Two equal gears keep the rotors of a dry vacuum pump in time, with 0.2 mm between their lobes, and this is the toothed ring of the driven gear, 1,500 a year. It meshes at 70 mm centres with a 14 mm wide gear of module 2 and 35 teeth, at 6,000 rpm and up to 3.2 N m, with 0.08 mm of backlash, in thrown oil and in a case 77 mm wide. Its hub has a flange 54 mm in diameter and 7 mm thick, then a 31.98 mm pilot up to 14 mm from the flange's back; screws into four M4 threads in that flange, on a 43 mm circle, clamp the ring after it has been turned by up to a degree either way to set the lobes.

The pitch line runs at π × 0.070 × 100 = 22 m/s, so the flanks need to be hard and accurate. The ring is hobbed from 16MnCr5 with stock left on, case-hardened, and ground on the flanks. Strength doesn't decide its width: 3.2 / 0.035 = 91 N on the teeth is little for 14 mm.

It has 35 teeth of module 2 to match its partner. Each tooth is 0.04 mm thinner than standard, half of the backlash.

The 32 mm bore centres the ring on the hub's pilot and is ground, as is the face that the hub clamps. A recess 56 mm in diameter and 7 mm deep takes in the hub's flange, so the pair is no wider than the teeth. It leaves 4.5 mm of rim under the tooth roots.

Holes of 4.8 mm give the M4 screws 0.4 mm each way: 0.4 / 21.5 rad is 1.07°, the adjustment asked for.

The part in CadQuery (millimetres):

```python
"""Gear ring. Its wide holes let it turn a degree each way on the hub, to set the gaps between the lobes; four screws then clamp it."""

import math
import cadquery as cq

MODULE, TEETH, GEAR_W, BACKLASH = 2, 35, 14, 0.08  # 22 m/s: the flanks are ground after hardening
GEAR_FLANGE_D = 54
GEAR_FLANGE_T = 7
GEAR_PILOT = 32
GEAR_PCD = 43
GEAR_SCREW_HOLE = 4.8
GEAR_RECESS = GEAR_FLANGE_D + 2
GEAR_RECESS_R = 1


def polar(radius, degrees):
    return radius * math.cos(math.radians(degrees)), radius * math.sin(math.radians(degrees))


def bush(outside, bore, high, edge=0.5):
    """A ring with its four edges chamfered."""
    return cq.Workplane("XY").circle(outside / 2).circle(bore / 2).extrude(high).edges("%CIRCLE").chamfer(edge)


def gear_section():
    """Involute teeth of 20 degrees, with a gap on +x; the blank tops them."""
    pitch, pressure = MODULE * TEETH / 2, math.radians(20)
    base, root, tip = pitch * math.cos(pressure), pitch - 1.25 * MODULE, pitch + 1.1 * MODULE

    def half_tooth(r):
        roll = math.acos(min(base / r, 1))
        return math.degrees((math.pi * MODULE - BACKLASH) / (4 * pitch) + math.tan(pressure) - pressure - math.tan(roll) + roll)

    radii, step = [base + (tip - base) * (k / 5) ** 1.5 for k in range(6)], 360 / TEETH
    section = cq.Workplane("XY").moveTo(*polar(root, step / 2 - half_tooth(base)))
    for k in range(TEETH):
        middle = (k + 0.5) * step
        rise = [polar(r, middle - half_tooth(r)) for r in radii]
        fall = [polar(r, middle + half_tooth(r)) for r in reversed(radii)]
        after = polar(root, middle + half_tooth(base))
        onward = polar(root, middle + step - half_tooth(base))
        section = (
            section.lineTo(*rise[0])
            .spline(rise[1:], includeCurrent=True)
            .threePointArc(polar(tip, middle), fall[0])
            .spline(fall[1:], includeCurrent=True)
            .lineTo(*after)
            .threePointArc(polar(root, middle + step / 2), onward)
        )
    return section.close()


def gear_ring_blank():
    recess = (
        cq.Workplane("XY")
        .circle(GEAR_RECESS / 2)
        .extrude(GEAR_FLANGE_T)
        .faces(">Z")
        .edges()
        .fillet(GEAR_RECESS_R)
    )
    return bush(MODULE * (TEETH + 2), GEAR_PILOT, GEAR_W).cut(recess)


ring = (
    gear_ring_blank()
    .intersect(gear_section().extrude(GEAR_W))
    .faces(">Z")
    .workplane(origin=(0, 0, 0))
    .polarArray(GEAR_PCD / 2, 45, 360, 4)
    .hole(GEAR_SCREW_HOLE)
)

result = ring
```
